Wanted: the piece that turns a piston's stroke into the swing of two gripper jaws, both ways. Datum is the rod's end on the grip axis, jaws open.

Each jaw turns about a pivot 50.5 mm ahead and 11 mm to the side. It carries a 19 mm roller, 12 mm wide, now 24 mm ahead and 10.5 mm out, in a fork with 12.5 mm between its walls. To close, the roller must swing outward by 8.3°. The rod has 10 mm of stroke, pushes with 483 N and pulls with 362 N. Each jaw needs 11.4 Nm to close, after friction.

The rod's end is 16 mm across. Its coupling has a collar 12 × 1.5 mm and then an 8 mm eye up to 10.5 mm ahead, held by a 4 mm pin at 5.5 mm; leave it 0.25 mm all round. Guide shoes sit on both faces, on that pin and another at 15.5 mm. The overall width may be 65 mm. We make 200 a year.

A central wedge spreads the rollers and two outer horns draw them back, so each roller runs in a slot 19.1 mm wide. The slot's angle is a trade between force and stroke. At 30° a jaw gets 11.0 Nm even without friction; at 20° the swing takes 10.7 mm. At 25° it takes 8.4 mm and gives 13.6 Nm, which leaves 16% for friction.

Between slot and outer flank the horns are 3.6 mm thick. Opening loads each with 181 / sin 25° = 428 N on an 11.7 mm lever, about 200 MPa. Round the slot's end it is worse: 4.0 mm of steel on a 17 mm lever, about 240 MPa, or twice that if one jaw sticks. So I mill the yoke from 42CrMo4 bar at 30 HRC, blackened. That yields at about 750 MPa, so the horn withstands a stuck jaw's 480 MPa. With horns 1 mm slimmer, the slot's end would have 3.0 mm of steel, and a stuck jaw could bend its horn for good, at 840 MPa.

It is 11.5 mm thick to run inside the forks, 58 mm wide and 32 mm long. A stepped bore takes the coupling, and its step receives the push. A 17 mm recess clears the rod's end. Both pin holes are 3.99 mm, for a press fit.

CAD program (OpenSCAD, mm):

```openscad
// Cam yoke. The wedge spreads the rollers to close the jaws; the horns draw them together to open.

$fn = 96;

eps = 0.01;
LEAD_IN = 0.3;
ROD_OUT = 7;
EYE_COLLAR_D = 12;  // the grip coupling pushes with its collar and pulls with its eye
EYE_COLLAR_L = 1.5;
EYE_D = 8;
EYE_END = 10.5;
EYE_FLOAT = 0.25;  // to each side
PIVOT_X = -57.5;
PIVOT_Y = 11;
ROLLER_AT = [26.5, -0.5];
YOKE_W = 58;  // leaves 4 mm of steel round the slot's end, so a stuck jaw doesn't bend its horn
YOKE_T = 11.5;
YOKE_REAR = 1.5;
HORN_TIP = [-30.5, 22];
HORN_R = 5;
CAM_ANGLE = 25;
CAM_SLOT_W = 19.1;
CAM_SLOT_L = 11.7;  // from the roller of the open jaw to the centre of the slot's end
WEDGE_R = 1;
YOKE_SEAT_D = 17;  // room for the rod's end
GUIDE_PIN_D = 4;
GUIDE_PINS = [[-5.5, 0], [-15.5, 0]];  // the first also holds the coupling's eye
GUIDE_PIN_PRESS = 0.01;
ROLLER_X = PIVOT_X + ROLLER_AT[0];
ROLLER_Y = PIVOT_Y + ROLLER_AT[1];
CAM = [cos(CAM_ANGLE), sin(CAM_ANGLE)];
CAM_START = [ROLLER_X + ROD_OUT, ROLLER_Y];
CAM_END = CAM_START + CAM * CAM_SLOT_L;

// A solid of revolution about Z from its [diameter, z] corners.
module revolved(corners) {
    rotate_extrude()
        polygon([for (c = corners) [c[0] / 2, c[1]]]);
}

function mouth(d, lead = LEAD_IN) =
    [[0, eps], [d + 2 * lead, eps], [d + 2 * lead, 0], [d, -lead]];

// A hole with a lead-in and a flat floor; like the others it goes down Z.
module flat_hole(d, depth) {
    revolved(concat(mouth(d), [[d, -depth], [0, -depth]]));
}

// A through hole with a lead-in at each end.
module through_hole(d, depth, lead = LEAD_IN) {
    revolved(concat(mouth(d, lead), [
        [d, lead - depth],
        [d + 2 * lead, -depth],
        [d + 2 * lead, -depth - eps],
        [0, -depth - eps]
    ]));
}

module both_sides() {
    children();
    mirror([0, 1]) children();
}

module cam_slot() {
    hull()
        for (p = [CAM_START - CAM * CAM_SLOT_L, CAM_END])
            translate(p) circle(d = CAM_SLOT_W);
}

module yoke_outline() {
    shoulder = HORN_TIP[0] + (YOKE_W / 2 - HORN_TIP[1]) / tan(CAM_ANGLE);
    difference() {
        hull() {
            polygon([
                [YOKE_REAR, -YOKE_W / 2],
                [YOKE_REAR, YOKE_W / 2],
                HORN_TIP,
                [HORN_TIP[0], -HORN_TIP[1]]
            ]);
            both_sides()
                translate([shoulder + HORN_R * tan(CAM_ANGLE / 2), YOKE_W / 2 - HORN_R])
                    circle(HORN_R);
        }
        // the slots meet at the wedge's rounded tip
        offset(r = -WEDGE_R) offset(delta = WEDGE_R)
            both_sides() cam_slot();
    }
}

difference() {
    linear_extrude(YOKE_T, center = true) yoke_outline();

    // seat of the rod's end, then the coupling's collar and eye
    rotate([0, 90, 0]) {
        cylinder(d = YOKE_SEAT_D, h = YOKE_REAR + eps);
        translate([0, 0, -EYE_COLLAR_L])
            cylinder(r = EYE_COLLAR_D / 2 + EYE_FLOAT, h = EYE_COLLAR_L + eps);
        translate([0, 0, -EYE_COLLAR_L])
            flat_hole(EYE_D + 2 * EYE_FLOAT, EYE_END + 2 * EYE_FLOAT - EYE_COLLAR_L);
    }

    for (p = GUIDE_PINS)
        translate([p[0], p[1], YOKE_T / 2])
            through_hole(GUIDE_PIN_D - GUIDE_PIN_PRESS, YOKE_T);
}
```
